A spray drone's tank hangs between its landing legs, with the battery packs on top. On each side one piece must join the front and rear leg and carry half the tank.

Datum: midway between the two legs' axes, level with the ledge on the tank's side; x outward, z up. The legs are laminate tubes, 20 outside, 2 wall, at y ±65. They lean 20° toward the tank as they rise, and are pushed up through this piece at assembly. Each has a 4 mm hole in its outer wall, at z 7, for a locating screw.

The ledge is flat from x −48.6 outward and y −46 to 46, inside 6 mm rounds at the foot of the tank's walls. It has two M6 threads at x −39.1, y ±35, which the screws enter from above. The tank is a plastic moulding whose sizes scatter by 1 %; its threads lie 304 apart across the craft. A webbing strap over the packs, 24 x 1.2, must be anchored here.

A 5 g landing pulls 600 N down on the two screws. Spray and chemicals. 600 a year.

The load starts 39 mm inboard of the legs, so the piece is a stiff bar from leg to leg with a thin shelf toward the tank. Both are milled from one 6061-T6 plate, 14 thick, then tumbled and anodised.

The shelf is 4 thick and 90 wide. It is weakest at the strap's slot, 29 x 4.4, which lies 24.6 from the screws: 600 N × 24.6 mm on 163 mm³ is 91 MPa, a third of yield.

The M6 holes are slots, 12 x 7.5. They let each screw shift 3 mm across the craft and 0.75 along it. One per cent of 304 is 3 mm, shared by both sides.

The leg bores, 20.2, are cut at 20° on an angle plate and chamfered, so the tubes slide up without splitting. A slit and an M4 pinch screw close each one. An M3 locating screw from outside enters the leg's wall and stops it from sliding.

CAD program (CadQuery, mm):

```python
"""Tank bearer. The origin is at mid-thickness between the legs' axes: 7 above the brief's datum and, as the legs lean, 2.5 nearer the tank."""

from math import cos, radians, tan
import cadquery as cq

CLEAR = {3: 3.4, 4: 4.5, 5: 5.5, 6: 6.6}  # ISO 273 medium clearance holes
LEAD_IN = 0.5
TUBE_FIT = 0.2
LEDGE_Z = 232
BEARER_BOLT = (152, 35)
BEARER_SLOT = (12, 7.5)
SLIT = 2
LEG_D = 20
LEG_Y = 65
SPLAY = 20
SKID_X = 269
FOAM_D = 36
BEARER_H, BEARER_BAR, BEARER_RING, BEARER_LUG, BEARER_PINCH = 14, 10, (32, 26), (12, 23), 18
SHELF, SHELF_T, STRAP_SLOT, STRAP_SLOT_X = (46, 90), 4, (29, 4.4), -12
BOTH = (1, -1)


def cosd(angle):
    return cos(radians(angle))


def tand(angle):
    return tan(radians(angle))


def leg_x(z):
    return SKID_X - (z - FOAM_D / 2) * tand(SPLAY)


LEG_BORE = LEG_D + TUBE_FIT
BEARER_Z = LEDGE_Z + BEARER_H / 2
BEARER_X = leg_x(BEARER_Z)


def is_corner(edge):
    x, y = abs(edge.Center().x), abs(edge.Center().y)
    return x > BEARER_BAR / 2 - 0.1 and abs(y - LEG_Y) > 1 and y < LEG_Y + BEARER_PINCH


def plan(height, shelf):
    body = (
        cq.Workplane("XY", origin=(0, 0, -BEARER_H / 2))
        .rect(BEARER_BAR, 2 * LEG_Y)
        .extrude(height)
        .pushPoints([(0, s * LEG_Y) for s in BOTH])
        .slot2D(*BEARER_RING)
        .extrude(height)
        .pushPoints([(0, s * (LEG_Y + BEARER_LUG[1] / 2)) for s in BOTH])
        .rect(*BEARER_LUG)
        .extrude(height)
    )
    if shelf:
        body = body.pushPoints([(-SHELF[0] / 2, 0)]).rect(*SHELF).extrude(height)
    body = body.edges("|Z").filter(is_corner).fillet(3.2)
    if shelf:
        body = (
            body.pushPoints([(STRAP_SLOT_X, 0)])
            .slot2D(*STRAP_SLOT, 90)
            .cutThruAll()
            .pushPoints([(BEARER_BOLT[0] - BEARER_X, s * BEARER_BOLT[1]) for s in BOTH])
            .slot2D(*BEARER_SLOT)
            .cutThruAll()
        )
    return body


bearer = plan(BEARER_H, False).union(plan(SHELF_T, True))

for s in BOTH:
    leg = (
        cq.Workplane("XY")
        .circle(LEG_BORE / 2)
        .extrude(BEARER_H, both=True)
        .rotate((0, 0, 0), (0, 1, 0), -SPLAY)
        .translate((0, s * LEG_Y, 0))
    )
    rx, ry = LEG_BORE / 2 / cosd(SPLAY), LEG_BORE / 2
    lead_in = (
        cq.Workplane("XY", origin=(BEARER_H / 2 * tand(SPLAY), s * LEG_Y, -BEARER_H / 2))
        .ellipse(rx + LEAD_IN, ry + LEAD_IN)
        .workplane(offset=2 * LEAD_IN)
        .ellipse(rx - LEAD_IN, ry - LEAD_IN)
        .loft(ruled=True)
    )
    slit = cq.Workplane("XY").box(SLIT, 2 * BEARER_LUG[1], BEARER_H).translate((0, s * (LEG_Y + BEARER_LUG[1]), 0))
    bearer = bearer.cut(leg).cut(lead_in).cut(slit)

# A screw across each slit: free in the near jaw, tapped in the far one.
pinches = [(s * (LEG_Y + BEARER_PINCH), 0) for s in BOTH]
lug_side = cq.Workplane("YZ", origin=(BEARER_LUG[0] / 2, 0, 0))
bearer = bearer.copyWorkplane(lug_side).pushPoints(pinches).hole(CLEAR[4], BEARER_LUG[0] / 2)
bearer = bearer.copyWorkplane(lug_side).pushPoints(pinches).hole(4, BEARER_LUG[0])

ring_side = cq.Workplane("YZ", origin=(BEARER_RING[0] / 2, 0, 0))
bearer = bearer.copyWorkplane(ring_side).pushPoints([(s * LEG_Y, 0) for s in BOTH]).hole(3, 6.5)

result = bearer
```
